We need the right half of an arc chute for a 600 V breaker. A mirrored left half meets it at the chute's mid-plane. Arcs enter from below, and hot gas must leave at the top and front.

Datum: the outer rear face, at the seam with the chute's base. All sizes are forward, then up.
- Seven steel plates, 2 thick, 26 wide, 80 high: centres 32 to 110 forward at 13 pitch, feet 37 up.
- A perforated plate, 100 x 26 x 3, lying flat: centre 62 forward, 122 up.
- A copper horn 16 wide, its back 10 forward, reaching 65 up; an M6 bolt enters it from behind, 23 up.
- A steel runner 18 wide, its front 176 forward, held by an M8 stud 12 up.

The neighbouring chute's half of the space begins 33 from the mid-plane. Make 3,600 a year.

Splitting the chute at its mid-plane lets every plate slot be moulded open, and the plates are simply laid in before the halves close. I use BMC, an insulating glass-filled polyester, and 3,600 a year carries the mould.

The half is 23 thick against 33 of room. The arc space is 10.5 deep from the joint and the slots go to 13.2, so each plate, 13 to a side, is held by 2.5 along its edge. Behind the slots 6.8 of wall remains.

Front and rear walls are 10 thick where stud and bolt pass, with flat seats and half of each hole in each moulding. The top is open over the perforated plate, and a rounded vent, 13.5 deep, opens at the front.

Four rivets join the halves. Their heads, 2.4 high, lie in a 3 deep recess outside. Walls have about 1° of draft.

CAD program (FreeCAD, mm):

```python
"""Chute wall right. One wall of a chute, from the joint at z = 0. Gas leaves at the top and at the front.
Forward is -x and up is y; the brief's datum, the outer rear face at the seam, is at x = -8, y = 525."""

import math

import FreeCAD as App
import Part
from FreeCAD import Vector

CLEAR = {3: 3.4, 4: 4.5, 5: 5.5, 6: 6.6, 8: 9, 10: 11, 12: 13.5}
PLAY = 0.2
UPPER_STUD = 477
STUD_T = 12
BLOCK_HIGH = 42
CHUTE_SCREW = 548
CHUTE_HALF, CHUTE_SLOT, CHUTE_RIM, CHUTE_COVE, VENT_HALF, VENT_R = 23, 10.5, 16, 6, 13.5, 9
CHUTE_FOOT, CHUTE_SEAM, CHUTE_VENT, CHUTE_TOP = 470, UPPER_STUD + STUD_T / 2 + BLOCK_HIGH, 567, 668
CHUTE_FACE, CHUTE_REAR, CHUTE_WALL, CHUTE_STUDS = -194, -8, 10, (502, 537)
HORN_BACK, RUNNER_Y = CHUTE_REAR - CHUTE_WALL, CHUTE_FACE + CHUTE_WALL
CHUTE_RIVETS = [(-188, 556), (-140, 652), (-14, 628), (-14, 575)]
SPLITTERS, SPLITTER_Z, SPLITTER_HIGH, SPLITTER_HALF = [-118 + 13 * i for i in range(7)], 562, 80, 13
MUFFLER, MUFFLER_LONG, MUFFLER_T = (-70, 647), 100, 3


def outline(corners, z, inset=0):
    """A polygon, counterclockwise, with its sides moved in by inset; a third number rounds that corner."""
    points = [Vector(c[0], c[1], z) for c in corners]
    bends = []
    for i, (x, y, *radius) in enumerate(corners):
        a = (points[i] - points[i - 1]).normalize()
        b = (points[(i + 1) % len(points)] - points[i]).normalize()
        turn = math.atan2(a.x * b.y - a.y * b.x, a.dot(b))
        p = points[i] + Vector(-a.y - b.y, a.x + b.x, 0) * (inset / (1 + a.dot(b)))
        if radius and radius[0]:
            r = radius[0] - inset if turn > 0 else radius[0] + inset
            reach = r * math.tan(abs(turn) / 2)
            middle = p + (b - a).normalize() * (r / math.cos(turn / 2) - r)
            bends.append((p - a * reach, middle, p + b * reach))
        else:
            bends.append((p,))
    edges = []
    for bend, following in zip(bends, bends[1:] + bends[:1]):
        if len(bend) == 3:
            edges.append(Part.Arc(*bend).toShape())
        edges.append(Part.LineSegment(bend[-1], following[0]).toShape())
    return Part.Wire(edges)


def patch(x0, x1, y0, y1, radius=0):
    return [(x0, y0, radius), (x1, y0, radius), (x1, y1, radius), (x0, y1, radius)]


def block(x0, x1, y0, y1, high):
    return Part.makeBox(x1 - x0, y1 - y0, high, Vector(x0, y0, 0))


def tapered(corners, start, end, draft):
    """A solid between two heights. Draft narrows it on its way; a negative one widens it."""
    inset = abs(end - start) * math.tan(math.radians(draft))
    return Part.makeLoft([outline(corners, start), outline(corners, end, inset)], True, True)


def trough(corners, floor, rim, radius):
    """A moulded pocket, whose floor runs into its walls with a radius."""
    room = tapered(corners, floor, rim, -1)
    return room.makeFillet(radius, [e for e in room.Edges if abs(e.CenterOfMass.z - floor) < 0.01])


def chute_side(inset):
    return [(-203 + inset, CHUTE_SEAM), (CHUTE_REAR, CHUTE_SEAM), (CHUTE_REAR, CHUTE_TOP - inset, 6),
            (-222 + inset, CHUTE_TOP - inset, 66 - inset)]


room = [(RUNNER_Y, CHUTE_FOOT), (HORN_BACK, CHUTE_FOOT), (HORN_BACK, CHUTE_TOP), (-122, CHUTE_TOP), (-122, 644, 3), (-165, 644, 3),
        (-175, CHUTE_TOP), (-230, CHUTE_TOP), (-230, CHUTE_VENT + VENT_R), (RUNNER_Y, CHUTE_VENT + VENT_R)]

p = tapered(chute_side(0), CHUTE_RIM, CHUTE_HALF, 1)
p = p.makeFillet(2, [e for e in p.Edges
                     if e.CenterOfMass.z > CHUTE_HALF - 0.01 and e.CenterOfMass.y > CHUTE_SEAM + 1])
p = p.fuse(tapered(chute_side(5), CHUTE_RIM, 0, 1)).removeSplitter()

p = p.cut(trough([(-240, CHUTE_FOOT), (CHUTE_FACE, CHUTE_FOOT), (CHUTE_FACE, CHUTE_VENT + 3), (-240, CHUTE_VENT + 55)],
                 CHUTE_RIM, 0, CHUTE_COVE))
p = p.cut(trough(patch(-240, -174, CHUTE_VENT, CHUTE_TOP + 2 * VENT_R), VENT_HALF, 0, VENT_R))
p = p.cut(tapered(room, CHUTE_SLOT, 0, -1))
for y in (-162, -135):
    p = p.cut(tapered(patch(y, min(y + 16, -127), 649, 657, 2), 0, CHUTE_SLOT + 2, 1))
p = p.cut(tapered([(CHUTE_FACE, CHUTE_SEAM + 9, 4), (0, CHUTE_SEAM + 9), (0, CHUTE_TOP - 10), (-210, CHUTE_TOP - 10, 56)],
                  CHUTE_HALF, CHUTE_HALF - 3, 3))
for y in SPLITTERS:
    p = p.cut(block(y - 1.2, y + 1.2, SPLITTER_Z - PLAY, SPLITTER_Z + SPLITTER_HIGH + PLAY, SPLITTER_HALF + PLAY))
x, y = MUFFLER
p = p.cut(block(x - MUFFLER_LONG / 2 - PLAY, x + MUFFLER_LONG / 2 + PLAY,
                y - MUFFLER_T / 2 - PLAY, y + MUFFLER_T / 2 + PLAY, SPLITTER_HALF + PLAY))
for x, y in CHUTE_RIVETS:
    for end in (0, CHUTE_HALF):
        deep = abs(end - CHUTE_RIM)
        p = p.cut(Part.makeCone(4.1 / 2, 4.1 / 2 + deep * math.tan(math.radians(0.6)), deep,
                                Vector(x, y, CHUTE_RIM), Vector(0, 0, end - CHUTE_RIM)))
for d, y, z in ((8, CHUTE_FACE, CHUTE_STUDS[1]), (6, HORN_BACK, CHUTE_SCREW)):
    p = p.fuse(block(y, y + CHUTE_WALL, z - d, z + d, d)).removeSplitter()  # flat seats
    p = p.cut(Part.makeCylinder(CLEAR[d] / 2, CHUTE_WALL, Vector(y, z, 0), Vector(1, 0, 0)))

result = p.removeSplitter()
Part.show(result)
```
